Job: hold a side guard outside the rubber track of an underwater crawler. Two of these carry each guard; 160 a year.

Take the outer edge of the track frame's top plate as zero, at its upper face. The plate is steel, 10 thick, and lies between the track's two runs. The track's edge is 13 mm outboard of zero. The guard's inner face must stand 43 mm outboard, and it is held by two M8 x 16 screws, 37 and 58 mm below zero, entered from outside through a washer and 5 mm of guard. On top of the plate there is free room 42 mm inward from the edge; along the edge the stay is centred 16 mm from the plate's end.

If the robot slides against a wall on a 15° cross slope, one stay may take 1 kN sideways at the screws. Everything is wet and gritty.

The stay has to reach out past the track and then down to the screws, so one strip with a single right-angle bend does it. The flat leg lies 31 mm onto the frame's top and is welded there. The hanging leg ends 75 mm below the frame's top face, 17 under the lower screw.

The side load acts 52 mm below the middle of the flat leg: 1,000 N × 52 = 52 N m. A strip 32 × 8 has a modulus of 341 mm³, so it sees about 150 MPa, under half the yield of S355. The width of 32 ends flush with the plate.

With 8 mm of thickness the screws can thread straight into the leg, and no nut has to be held in the gap beside the track. That gap is 22 mm. The blank is laser cut and bent on the brake to an inside radius of 15; the M8 holes are tapped after welding.

The part in build123d (millimetres):

```python
"""Guard stay. x runs outboard, y up, and z along the plate's edge from the stay's middle. The brief's zero lies at x = 295, y = 175."""

import math
from typing import NamedTuple
from build123d import *

RIGHT = (-1, 0, 0)
COARSE = {3: 0.5, 4: 0.7, 5: 0.8, 6: 1, 8: 1.25, 10: 1.5, 12: 1.75, 16: 2, 20: 2.5}  # ISO 261


class Drilled(NamedTuple):
    """A hole from `at` along `way`, `depth` deep at full size; tapped to M`tap` over `thread`."""
    at: tuple
    way: tuple
    d: float
    depth: float
    tap: float = 0
    pitch: float = 0
    thread: float = 0


def tapped(at, way, d, thread, pitch=None, through=False):
    pitch = pitch or COARSE[d]
    return Drilled(at, way, round(d - pitch + 0.024, 1), thread + (4 if through else 3) * pitch, d, pitch, thread + 2 * pitch * through)


def polar(radius, angle, centre=(0, 0)):
    return centre[0] + radius * math.cos(math.radians(angle)), centre[1] + radius * math.sin(math.radians(angle))


def heading(a, b):
    return math.degrees(math.atan2(b[1] - a[1], b[0] - a[0]))


def between(a, b, part):
    return tuple(p + (q - p) * part for p, q in zip(a, b))


def meet(a, b, c, d):
    """Where the line a-b crosses the line c-d."""
    cross = (b[0] - a[0]) * (d[1] - c[1]) - (b[1] - a[1]) * (d[0] - c[0])
    return between(a, b, ((c[0] - a[0]) * (d[1] - c[1]) - (c[1] - a[1]) * (d[0] - c[0])) / cross)


def inset(points, by, closed=False):
    """The same line of corners, moved to its left."""
    pairs = list(zip(points, points[1:] + points[:closed]))
    lines = [[polar(by, heading(a, b) + 90, p) for p in (a, b)] for a, b in pairs]
    corners = [meet(*p, *q) for p, q in zip(lines, lines[1:])]
    return [meet(*lines[-1], *lines[0]), *corners] if closed else [lines[0][0], *corners, lines[-1][1]]


FRAME_T = 10
FRAME_TOP = 165
FRAME_Z = FRAME_TOP + FRAME_T
GUARD_X = 338
GUARD_SCREW_ZS = (117, 138)
STAY_WIDTH = 32
STAY_T = 8
STAY_R = 15
STAY_LINE = [(GUARD_X, 100), (GUARD_X, FRAME_Z + STAY_T), (264, FRAME_Z + STAY_T)]
STAY_HOLES = [tapped((GUARD_X, z, 0), RIGHT, 8, STAY_T, through=True) for z in GUARD_SCREW_ZS]


def outline(corners):
    """A face through corners (x, y) or (x, y, radius)."""
    edges, ends = [], []
    for before, corner, after in zip(corners[-1:] + corners, corners, corners[1:] + corners[:1]):
        turn = (heading(corner, after) - heading(before, corner) + 180) % 360 - 180
        radius = corner[2] if len(corner) > 2 else 0
        back = radius * math.tan(math.radians(abs(turn) / 2))
        a, b = polar(back, heading(corner, before), corner), polar(back, heading(corner, after), corner)
        if radius:
            edges.append(Edge.make_tangent_arc(a, polar(1, heading(before, corner)), b))
        ends.append((a, b))
    edges += [Edge.make_line(p[1], q[0]) for p, q in zip(ends, ends[1:] + ends[:1]) if math.dist(p[1], q[0]) > 1e-6]
    face = Face(Wire(edges))
    return face if face.normal_at().Z > 0 else -face


def rounded(corners, radius):
    return [(*p, radius) for p in corners]


def bent_strip(line, thick, radius):
    """The section of a strip whose outside follows line, bent to the left."""
    inner = inset(line, thick)
    return outline([line[0], *rounded(line[1:-1], radius + thick), line[-1], inner[-1], *rounded(inner[-2:0:-1], radius), inner[0]])


def drills(holes):
    """What drill and tap take out, hole by hole."""
    cutters = []
    for h in holes:
        tip = h.depth + 0.6 * (h.d / 2 - 0.1) * (h.d <= 25)  # larger drills end flat
        mouth = [(h.tap / 2, -1), (h.tap / 2, h.thread), (h.d / 2, h.thread)] if h.tap else [(h.d / 2, -1)]
        section = Plane.XZ * outline([(0, -1), *mouth, (h.d / 2, h.depth), (0.1, tip), (0, tip)])
        cutters.append(Plane(h.at, z_dir=h.way) * Solid.revolve(section, 360, Axis.Z))
    return cutters


with BuildPart() as part:
    extrude(bent_strip(STAY_LINE, STAY_T, STAY_R), STAY_WIDTH / 2, both=True)
    add(drills(STAY_HOLES), mode=Mode.SUBTRACT)

result = part.part
```
